The thumb piece of a small sliding latch is needed, for the hatch of a pool cleaner. It sits in the hatch from outside and moves a bolt that lies underneath.

Measure from the lower end of the slot and from the hatch's outer face. The slot is 10 mm wide and 26 mm long, square at its lower end and round at its upper. The face is slightly crowned; beside the slot the hatch is 3.5 mm thick, and the bolt's top lies 3.6 mm below the face. A guide in the hatch carries the bolt from below, with 0.1 mm of play. The bolt is ASA, 2.8 mm thick, with two 3.1 mm holes at 13 and 19 mm, and the two are joined for good once both are in place.

The stroke is 3.5 mm, upward to open, and this piece sets both ends of it. A spring returns it with 2.7 to 4.6 N. Wet thumbs must find a hold. Chlorinated water and sun; 30,000 a year.

The bolt is ASA, so the button is too: solvent cement then joins them without a screw, and ASA stands the sun.

The part in the slot is 9.7 mm wide, which leaves 0.15 mm a side, and 22.5 mm long. In a 26 mm slot that gives exactly the 3.5 mm stroke, so the slot's ends are the stops. It follows the slot's shape, square below and round above, and cannot turn.

Above the face stands a thumb grip about 4 mm high and 12.4 mm wide at its base. It is wider than the slot, so it cannot fall through. It stands 0.6 mm clear of the hatch, and the bolt carries it. Below, two 3 mm pegs, 2.5 mm long, drop into the bolt's holes and take the thumb's push in shear, so the cement only has to keep them in. A pocket of 6.3 × 5.6 mm cores the thickest part, under the grip, from below.

The model, in build123d:

```python
"""Latch button.

x runs up the slot, whose lower end lies at x = 9. z runs out of the hatch, whose face beside the slot lies at z = -0.5.
"""

from math import radians, tan
from build123d import *

DRAFT = 1
LATCH_SLOT, LATCH_WIDE = (9, 35), 10
LATCH_TRAVEL = 3.5
BOLT_TOP = -4.1
BOLT_THICK = 2.8
LATCH_PEGS, LATCH_PEG_D = (22, 28), 3
GRIP_W = 0.1


def slope(angle):
    return tan(radians(angle))


def path(corners, closed=True):
    """Lines through the corners and arcs that round them; a radius that doesn't fit shrinks."""
    points, count = [Vector(c[0], c[1]) for c in corners], len(corners)
    sides = [points[(k + 1) % count] - points[k] for k in range(count)]
    turns = [radians(sides[k - 1].get_angle(sides[k])) for k in range(count)]
    wanted = [c[2] * tan(turn / 2) if len(c) > 2 else 0 for c, turn in zip(corners, turns)]
    fits = [min(1, 0.98 * sides[k].length / (wanted[k] + wanted[(k + 1) % count] + 1e-9)) for k in range(count)]
    edges, ends = [], []
    for k, point in enumerate(points):
        back, before, after = wanted[k] * min(fits[k - 1], fits[k]), sides[k - 1].normalized(), sides[k].normalized()
        ends.append((point - before * back, point + after * back))
        if k:
            edges.append(Edge.make_line(ends[k - 1][1], ends[k][0]))
        if back:
            edges.append(Edge.make_tangent_arc(ends[k][0], before, ends[k][1]))
    return edges + [Edge.make_line(ends[-1][1], ends[0][0])] * closed


def outline(corners, plane=Plane.XY):
    """A sketch through the corners, rounded where they have a radius."""
    with BuildSketch(plane) as shape:
        make_face(path(corners))
    return shape.sketch


def prism(corners, plane, start, end, draft=DRAFT):
    """The outline at start along the plane's normal, drawn to end; it narrows on the way by the draft."""
    way = plane.z_dir * (1 if end > start else -1)
    face = outline(corners, plane.offset(start)).face()
    with BuildPart() as solid:
        extrude(face if face.normal_at().dot(way) > 0 else -face, amount=abs(end - start), taper=draft)
    return solid.part


def box(u0, u1, v0, v1, radius=0):
    return [(u0, v0, radius), (u1, v0, radius), (u1, v1, radius), (u0, v1, radius)]


def post(plane, at, diameter, start, end, draft=DRAFT):
    """A round pin or boss from start to end along the plane's normal, narrowing by the draft."""
    with BuildPart() as solid:
        for height, d in ((start, diameter), (end, diameter - 2 * abs(end - start) * slope(draft))):
            with BuildSketch(plane.offset(height)):
                with Locations(at):
                    Circle(d / 2)
        loft(ruled=True)
    return solid.part


def latch_slot(play=0, short=0):
    """Square below, round above."""
    half, (start, end) = LATCH_WIDE / 2 - play, LATCH_SLOT
    return [(start, -half, 0.5), (end - short, -half, half - 0.1), (end - short, half, half - 0.1), (start, half, 0.5)]


start = LATCH_SLOT[0]
with BuildPart() as button:
    # The thumb grip, wider than the slot
    add(prism([(start, GRIP_W), (start + 11, GRIP_W), (start + 9, 3.5, 1), (start + 5, 4.2, 1.5), (start + 0.3, 2.2, 1)], Plane.XZ, -7, 7, 0))
    add(prism(box(start - 2, start + 13, -6.2, 6.2), Plane.XY, GRIP_W, 5, 3), mode=Mode.INTERSECT)
    add(prism(latch_slot(0.15, LATCH_TRAVEL), Plane.XY, GRIP_W, BOLT_TOP, 0.6))
    # Cored from below, with pegs for the bolt
    add(prism(box(start + 2.2, start + 8.5, -2.8, 2.8, 1), Plane.XY, BOLT_TOP, 1.2), mode=Mode.SUBTRACT)
    for u in LATCH_PEGS:
        add(post(Plane.XY, (u, 0), LATCH_PEG_D, BOLT_TOP, BOLT_TOP - BOLT_THICK + 0.3))
    chamfer(button.edges().group_by(Axis.Z)[0], 0.3)

result = button.part
```
